The fork joins a robot's forearm to its tilting tool head and houses the gears that drive it. Coordinates start at the wrist centre: x toward the tool, y to the left.

- Roll reducer: output face at x = -225, 80 mm pilot, ten M12 on a 104 mm circle, a 10 mm dowel 54 mm below the axis. Its 160 mm case ends 5 mm short of that face.
- On the x axis, between that face and the tool head, two bearings of 72 mm outside diameter from x = -220 to -179.
- Bend reducer: flange seat at y = -69, 160 mm body, twelve M8 on 175 mm.
- Bearing cartridges: 48 mm, flanged at y = 60, at x = 0 and -104; 66 mm, flanged at y = -100, at x = -132.
- Gears over the cartridges and reducer: tips of 144 and 72 mm out to y = 85, and of 180 and 92 mm out to y = -129. They run in grease and go in from outside.
- The tool head, 132 mm across between y = -36 and 45, turns ±130°. Its neck, 80 mm across, widens from x = 120 and is 152 mm across from x = 143 on.
- Zeroing holes, 5 mm, at z = 0: the forearm's along x at y = -99, the tool head's along y at x = 94.
- Peak torque 2,500 N m on either axis. 1,000 a year.

Two gear trains, two reducers, two bearings and three cartridges must stay in line under 2,500 N m. I put them all in one casting, so that the mill sets their positions. Ductile iron is stiff, holds pressed bearings and survives a collision.

Each cheek is a gear room open to the outside, so gears and cartridges go in from there and a flat cover closes it. The rooms follow the gears with 3 to 6 mm of air inside a 12 mm rim. The left cheek's inner face stands at y = 49, 4 mm from the tool head.

A skirt at the rear laps over the roll reducer's case with about 2 mm of air and keeps dust off the joint. Small lugs take pins for zeroing roll and bend.

The rooms and the neck's bore come from pasted sand cores. The seats are then bored from only three sides: rear, left and right.

CAD program (FreeCAD, mm):

```python
"""Wrist fork."""

import math

import FreeCAD as App
import Part
from FreeCAD import Vector

WAYS = {"+X": (1, 0, 0), "-X": (-1, 0, 0), "+Y": (0, 1, 0), "-Y": (0, -1, 0), "+Z": (0, 0, 1), "-Z": (0, 0, -1)}
CENTRE = ((0, 0),)
PITCH = {3: 0.5, 4: 0.7, 5: 0.8, 6: 1, 8: 1.25, 10: 1.5, 12: 1.75, 16: 2, 20: 2.5}
TAP_DRILL = {3: 2.5, 4: 3.3, 5: 4.2, 6: 5, 8: 6.8, 10: 8.5, 12: 10.2, 16: 14, 20: 17.5}
HOUSING = -0.02


def facing(way, x=0, y=0, z=0):
    """The plane through a point that looks along an axis."""
    normal = Vector(*WAYS[way])
    x_dir = Vector(0, 0, 1) if "X" in way else Vector(1, 0, 0)
    return App.Placement(Vector(x, y, z), App.Rotation(x_dir, normal.cross(x_dir), normal, "ZXY"))


def spun(plane, angle):
    return plane * App.Placement(Vector(), App.Rotation(Vector(0, 0, 1), angle))


def flipped(plane):
    return plane * App.Placement(Vector(), App.Rotation(Vector(1, 0, 0), 180))


def shifted(plane, x, y):
    return plane * App.Placement(Vector(x, y, 0), App.Rotation())


def offset(plane, distance):
    return plane * App.Placement(Vector(0, 0, distance), App.Rotation())


def polar(r, angle, x=0, y=0):
    return x + r * math.cos(math.radians(angle)), y + r * math.sin(math.radians(angle))


def circle_of(count, pcd, start=0):
    return tuple(polar(pcd / 2, start + k * 360 / count) for k in range(count))


def groups_of(count, pcd, step, middles):
    """A reducer carrier's screws stand in groups between its crankshafts."""
    return tuple(polar(pcd / 2, middle + step * (k - (count - 1) / 2)) for middle in middles for k in range(count))


class Cut:
    """A machined feature; the plane looks out of the metal.
    Above the plane, depth high: flat (d by core), face (a disc).
    Below it: seat (a bore with a lead-in), sink (flat bottom), slot (d wide and core long, along x, with a lead-in), drill, ream, tap (with its pitch, if it is fine)."""

    def __init__(self, kind, at, d, depth, core=0, spots=CENTRE, pitch=0):
        self.kind = kind
        self.at = at
        self.d = d
        self.depth = depth
        self.core = core
        self.spots = spots
        self.pitch = pitch


class Bolts:
    """A set of socket screws; the plane is the joint face, and looks toward their heads."""

    def __init__(self, at, spots, size, length, grip):
        self.at = at
        self.spots = spots
        self.size = size
        self.length = length
        self.grip = grip

    def tapped(self):
        return Cut("tap", self.at, self.size, self.length - self.grip + 2 * PITCH[self.size], spots=self.spots)


class Dowels:
    """Pins that lie half in each of two pieces; the plane is the joint face, and looks out of the piece that they are pressed into."""

    def __init__(self, spots, d=10, length=20):
        self.spots = spots
        self.d = d
        self.length = length

    def slot(self, at):
        """In place of the last pin's mating hole. It points at the pilot or the other pin, so that this one only clocks the piece."""
        x, y = self.spots[-1]
        return Cut("slot", flipped(spun(shifted(at, x, y), math.degrees(math.atan2(y, x)))), self.d, self.length / 2 + 1, self.d + SLOT_PLAY)


class Reducer:
    """A cycloidal reducer; z = 0 is the back of its case flange, and its carrier's face is at z = face."""

    def __init__(self, flange, body, face, pilot, case_spots, spots, dowel):
        self.flange = flange
        self.body = body
        self.face = face
        self.pilot = pilot
        self.case_spots = case_spots
        self.spots = spots
        self.dowels = Dowels(dowel)


FOREARM = 1225
STOCK, LEAD_IN = 4, 0.5  # machining stock on castings; chamfer on every fit
SLOT_PLAY = 2  # a dowel's slot is H7 wide, and so much longer
ROLL_REDUCER = Reducer(22, 160, 55, 80, circle_of(12, 175, 15), groups_of(5, 104, 24, (90, 270)), ((-54, 0),))
BEND_REDUCER = ROLL_REDUCER
ROLL_SEAT = 945
WRIST_PIN = 5
ROLL_ZERO = 99
BEND_ZERO = 94
ROLL_FACE = ROLL_SEAT + ROLL_REDUCER.face - FOREARM
BEND_APEX, TWIST_APEX = -132, -104
FORK_NECK = ((88, ROLL_FACE - 30), (88, -192, 6), (59, -188, 6), (56, -150, 20), (44, -125))
FORK_NOSE = ((TWIST_APEX, 34), (-150, 50))
LEFT_CHEEK, RIGHT_CHEEK, CHEEK_RIM = ((0, 87), (TWIST_APEX, 54)), ((0, 108), (BEND_APEX, 62)), 12
LEFT_Y, RIGHT_Y = (49, 60, 91), (42, 69, 134)  # inner face, floor of the gear room, rim
COVER_GRIP = 4
BIG_CARTRIDGE_BOLTS = Bolts(facing("-Y", BEND_APEX, -100), tuple(polar(39.5, angle) for angle in (70, 180, 290)), 5, 16, 6)
SMALL_CARTRIDGE_BOLTS = [Bolts(facing("+Y", x, LEFT_Y[1]), circle_of(4, 62, 45), 5, 10, 5) for x in (0, TWIST_APEX)]
BEND_CASE_BOLTS = Bolts(facing("-Y", 0, -RIGHT_Y[1]), BEND_REDUCER.case_spots, 8, 35, BEND_REDUCER.flange)
ROLL_BOLTS = Bolts(facing("-X", ROLL_FACE), ROLL_REDUCER.spots, 12, 80, 63)


def cover_bolts(cheek, at):
    (x0, r0), (x1, r1) = cheek
    spots = [polar(r0 - CHEEK_RIM / 2, a, x0) for a in (-105, -52, 0, 52, 105)] + [polar(r1 - CHEEK_RIM / 2, a, x1) for a in (110, 180, 250)]
    return Bolts(at, tuple(spots), 5, 12, COVER_GRIP)


LEFT_COVER_BOLTS, RIGHT_COVER_BOLTS = cover_bolts(LEFT_CHEEK, facing("+Y", 0, LEFT_Y[2])), cover_bolts(RIGHT_CHEEK, facing("-Y", 0, -RIGHT_Y[2]))


def plug_port(at, depth):
    """M10 x 1, for a plug to DIN 908 or a grease nipple."""
    return [Cut("sink", offset(at, 8), 18, 8), Cut("drill", at, 9, depth), Cut("tap", at, 10, 11 if depth > 16 else depth - 2, pitch=1)]


# an inlet and an outlet for each gear room: the plug's face, and the way to the room
GREASE = [
    *((offset(facing(way, 0, y), r), 16) for y, r in ((-112, 106), (76, 85)) for way in ("+Z", "-Z")),
    (offset(facing("+Z", -165), 54), 24), (offset(facing("-Z", -112), 35), 16)]  # both cheeks, and the nose
FORK_CUTS = [
    Cut("face", ROLL_BOLTS.at, 150, STOCK), Cut("seat", ROLL_BOLTS.at, ROLL_REDUCER.pilot, 6), Cut("seat", offset(ROLL_BOLTS.at, -6), 72 + HOUSING, 40), ROLL_BOLTS.tapped(),
    ROLL_REDUCER.dowels.slot(flipped(ROLL_BOLTS.at)), Cut("ream", facing("-X", FORK_NECK[0][1], -ROLL_ZERO), WRIST_PIN, 20), Cut("ream", facing("+Y", BEND_ZERO, LEFT_Y[0] + 16), WRIST_PIN, 17),
    Cut("flat", LEFT_COVER_BOLTS.at, 260, STOCK, 180, ((-40, 0),)), LEFT_COVER_BOLTS.tapped(),
    *(cut for bolts, depth in zip(SMALL_CARTRIDGE_BOLTS, (13, 46)) for cut in (Cut("face", bolts.at, 78, STOCK), Cut("seat", bolts.at, 48, depth), bolts.tapped())),
    Cut("flat", RIGHT_COVER_BOLTS.at, 310, STOCK, 224, ((-43, 0),)), RIGHT_COVER_BOLTS.tapped(),
    Cut("face", BEND_CASE_BOLTS.at, 191, STOCK), Cut("seat", BEND_CASE_BOLTS.at, BEND_REDUCER.body, 35), BEND_CASE_BOLTS.tapped(),
    Cut("face", BIG_CARTRIDGE_BOLTS.at, 94, STOCK), Cut("seat", BIG_CARTRIDGE_BOLTS.at, 66, 82), BIG_CARTRIDGE_BOLTS.tapped(),
    *(cut for port in GREASE for cut in plug_port(*port))]


def outline(corners):
    """A face through corners (x, y) or (x, y, radius)."""
    points = [Vector(corner[0], corner[1], 0) for corner in corners]
    bends = []
    for k, (x, y, *radius) in enumerate(corners):
        point = points[k]
        if radius:
            r = radius[0]
            before = (points[k - 1] - point).normalize()
            after = (points[(k + 1) % len(points)] - point).normalize()
            half = before.getAngle(after) / 2
            middle = (before + after).normalize()
            reach = r / math.tan(half)
            bends.append((point + before * reach, point + middle * (r / math.sin(half) - r), point + after * reach))
        else:
            bends.append((point,))
    edges = []
    for k, bend in enumerate(bends):
        edges.append(Part.LineSegment(bends[k - 1][-1], bend[0]).toShape())
        if len(bend) == 3:
            edges.append(Part.Arc(*bend).toShape())
    return Part.Face(Part.Wire(edges))


def oblong(length, width, radius, x=0, y=0):
    a, b = length / 2, width / 2
    return outline(((x - a, y - b, radius), (x + a, y - b, radius), (x + a, y + b, radius), (x - a, y + b, radius)))


def long_hole(length, width):
    x = (length - width) / 2
    return pear(((x, width / 2), (-x, width / 2)))


def pear(ends, inset=0):
    """Two circles (x, radius) on the x axis, the first on the right, with their tangents."""
    (x0, r0), (x1, r1) = ((x, r - inset) for x, r in ends)
    angle = math.degrees(math.acos((r1 - r0) / (x0 - x1)))
    low0, high0 = Vector(*polar(r0, -angle, x0)), Vector(*polar(r0, angle, x0))
    low1, high1 = Vector(*polar(r1, -angle, x1)), Vector(*polar(r1, angle, x1))
    return Part.Face(Part.Wire([
        Part.Arc(low0, Vector(x0 + r0, 0, 0), high0).toShape(),
        Part.LineSegment(high0, high1).toShape(),
        Part.Arc(high1, Vector(x1 - r1, 0, 0), low1).toShape(),
        Part.LineSegment(low1, low0).toShape()]))


def slab(face, z0, z1, at=App.Placement(), edge=0):
    """Extrudes a face from z0 to z1 over a plane; edge rounds its first rim."""
    feature = face.translated(Vector(0, 0, z0)).extrude(Vector(0, 0, z1 - z0))
    if edge:
        feature = feature.makeFillet(edge, [e for e in feature.Edges if abs(e.CenterOfMass.z - z0) < 0.01])
    return feature.transformed(at.toMatrix())


def barrel(skin, at=App.Placement()):
    """Revolves corners (r, z) or (r, z, radius) about a plane's normal, solid to the axis."""
    half = outline(((0, skin[0][1]), *skin, (0, skin[-1][1]))).rotated(Vector(), Vector(1, 0, 0), 90)
    return half.revolve(Vector(), Vector(0, 0, 1), 360).transformed(at.toMatrix())


def pilot_hole(cut):
    """Diameter and full depth of the drill that goes before a tap or reamer."""
    if cut.kind == "tap":
        return (cut.d - cut.pitch, cut.depth + 2 * cut.pitch) if cut.pitch else (TAP_DRILL[cut.d], cut.depth + 2 * PITCH[cut.d])
    return (round(cut.d - (0.3 if cut.d < 13 else 0.5), 1), cut.depth + 1) if cut.kind == "ream" else (cut.d, cut.depth)


def cutter(cut):
    """The metal that a cut takes away at one spot."""
    r = cut.d / 2
    if cut.kind == "flat":
        return slab(oblong(cut.d, cut.core, 10), 0, cut.depth)
    if cut.kind == "face":
        return barrel(((r, 0), (r, cut.depth)))
    if cut.kind == "seat":
        return barrel(((r, -cut.depth), (r, -LEAD_IN), (r + LEAD_IN, 0)))
    if cut.kind == "sink":
        return barrel(((r, -cut.depth), (r, 0)))
    if cut.kind == "slot":
        hole = long_hole(cut.core, cut.d)
        mouth = long_hole(cut.core + 2 * LEAD_IN, cut.d + 2 * LEAD_IN)
        lead_in = Part.makeLoft([hole.OuterWire.translated(Vector(0, 0, -LEAD_IN)), mouth.OuterWire], True, True)
        return slab(hole, -cut.depth, -LEAD_IN).fuse(lead_in).removeSplitter()
    d, deep = pilot_hole(cut)
    step = ((d / 2, -cut.depth), (r, -cut.depth)) if d < cut.d else ()
    return barrel(((0.1, 0.06 - deep - 0.3 * d), (d / 2, -deep), *step, (r, 0)))


def machine(piece, cuts):
    """Faces first, then seats and counterbores, then holes."""
    for kinds in (("flat", "face"), ("seat", "sink", "slot"), ("drill", "ream", "tap")):
        tools = []
        for cut in cuts:
            if cut.kind in kinds:
                tool = cutter(cut)
                tools += [tool.transformed(shifted(cut.at, *spot).toMatrix()) for spot in cut.spots]
        piece = piece.cut(tools)
    return piece


def fork_skin():
    neck = barrel(FORK_NECK, spun(facing("+X"), 90))
    return neck.fuse([
        slab(pear(FORK_NOSE), -RIGHT_Y[0] - 12, LEFT_Y[0] + 10, facing("+Y")),
        slab(pear(LEFT_CHEEK), LEFT_Y[0], LEFT_Y[2] + 3, facing("+Y"), edge=9),
        slab(pear(RIGHT_CHEEK), RIGHT_Y[0], RIGHT_Y[2] + 3, facing("-Y"), edge=11),
        slab(oblong(16, 26, 7, 0, ROLL_ZERO - 5), 1, 18, facing("+X", FORK_NECK[0][1])),  # lugs for the zeroing pins of roll and bend
        slab(oblong(30, 16, 7, BEND_ZERO - 7), LEFT_Y[0] + 1, LEFT_Y[0] + 16, facing("+Y")),
    ]).removeSplitter()


def fork_room():
    neck = barrel(((83, ROLL_FACE - 70), (82, ROLL_FACE + 1), (74, ROLL_FACE + 1), (72, ROLL_FACE - 3), (33.5, ROLL_FACE - 3), (33.5, -148), (24, -138), (24, -92, 8)), facing("+X"))
    return neck.fuse([
        slab(pear(LEFT_CHEEK, CHEEK_RIM), LEFT_Y[1] + 3, LEFT_Y[2] + 40, facing("+Y"), edge=3),
        slab(pear(RIGHT_CHEEK, CHEEK_RIM), 103, RIGHT_Y[2] + 40, facing("-Y")),
        barrel(((77, 37), (77, RIGHT_Y[1] + 3), (95.8, RIGHT_Y[1] + 3), (95.8, 110)), facing("-Y")),
        barrel(((30, 10), (30, 110)), facing("-Y", BEND_APEX)),
        barrel(((21, 8), (21, 70)), facing("+Y", TWIST_APEX)),
        barrel(((21, 40), (21, 70)), facing("+Y")),
    ]).removeSplitter()


skin = fork_skin()
room = fork_room()
cuts = FORK_CUTS

result = machine(skin.cut(room), cuts)
Part.show(result)
```
